The tilting head of a welding positioner is turned by a forked lever on the end of its shaft. Design the lever's hub.

**Shaft:** 25 mm, with two opposite keyways for keys 8 × 7 × 63 mm, sunk 4 mm. Their middle is 41.2 mm from the face of the bearing ring, which is the datum. The hub may start at that face.

**Forks:** two 10 mm plates of weldable steel with 40.3 mm bores, one on each side of the keys' middle, with 52 mm between them for the nut. They must end up square to the shaft and parallel.

**Load:** 400 N·m in either direction, shared by both plates, and no rattle when it reverses.

The lever comes off for service. Quantity: 150 a year.

Both keys have to work. On one alone, 32 kN at the shaft's surface would press at 194 MPa; shared, it is 97 MPa. The hub therefore has two keyways right through, 3.3 mm deep. They are broached, and the bore reamed, after welding, because the weld's heat would pull a finished bore out of round.

S355 bar suits the welds. The middle is 50 mm across and 52 mm long, so its two shoulders set the forks' spacing and keep them square. The forks sit on 40 mm spigots. Each shoulder has a 2.5 mm bevel for the seam, which sees about 23 MPa from its 200 N·m. The inner spigot runs 5 mm past its fork and keeps that plate off the bearing.

Two M8 set screws at right angles take up the play, one on a key and one on the shaft. They lie midway between the forks, where a hex key reaches them. The hub is 78.2 mm long.

The part in CadQuery (millimetres):

```python
"""Lever hub."""

import cadquery as cq

HALF_WIDTH = 185
JOURNAL_D = 25
UCFL_RING_TO = 35.8
SCREW_X = -262
FORK_T = 10
FORK_GAP = 52
HUB_D, HUB_SPIGOT, HUB_END, HUB_SEAM = 50, 40, 1, 2.5  # the forks are welded in two bevelled seams
HUB_IN = HALF_WIDTH + UCFL_RING_TO
HUB_MID = -SCREW_X - HUB_IN
HUB_L = HUB_MID + FORK_GAP / 2 + FORK_T + HUB_END
KEY_W = 8
KEY_HUB = 3.3


def turned(profile):
    """The solid that (radius, z) corners sweep about z."""
    return cq.Workplane("XZ").polyline(profile).close().revolve(360, (0, 0, 0), (0, 1, 0))


r, spigot, bore, low, high = HUB_D / 2, HUB_SPIGOT / 2, JOURNAL_D / 2, HUB_MID - FORK_GAP / 2, HUB_MID + FORK_GAP / 2
hub = turned([(bore + 0.5, 0), (spigot - 0.5, 0), (spigot, 0.5), (spigot, low), (r - HUB_SEAM, low), (r, low + HUB_SEAM), (r, high - HUB_SEAM), (r - HUB_SEAM, high),
              (spigot, high), (spigot, HUB_L - 0.5), (spigot - 0.5, HUB_L), (bore + 0.5, HUB_L), (bore, HUB_L - 0.5), (bore, 0.5)])
hub = hub.cut(cq.Workplane("XY").box(2 * (bore + KEY_HUB), KEY_W, HUB_L, centered=(True, True, False)))  # two keys share the load
for plane in ("YZ", "XZ"):  # M8 set screws
    hub = hub.cut(cq.Workplane(plane, origin=(0, 0, HUB_MID)).circle(4).extrude(HUB_D))

result = hub
```
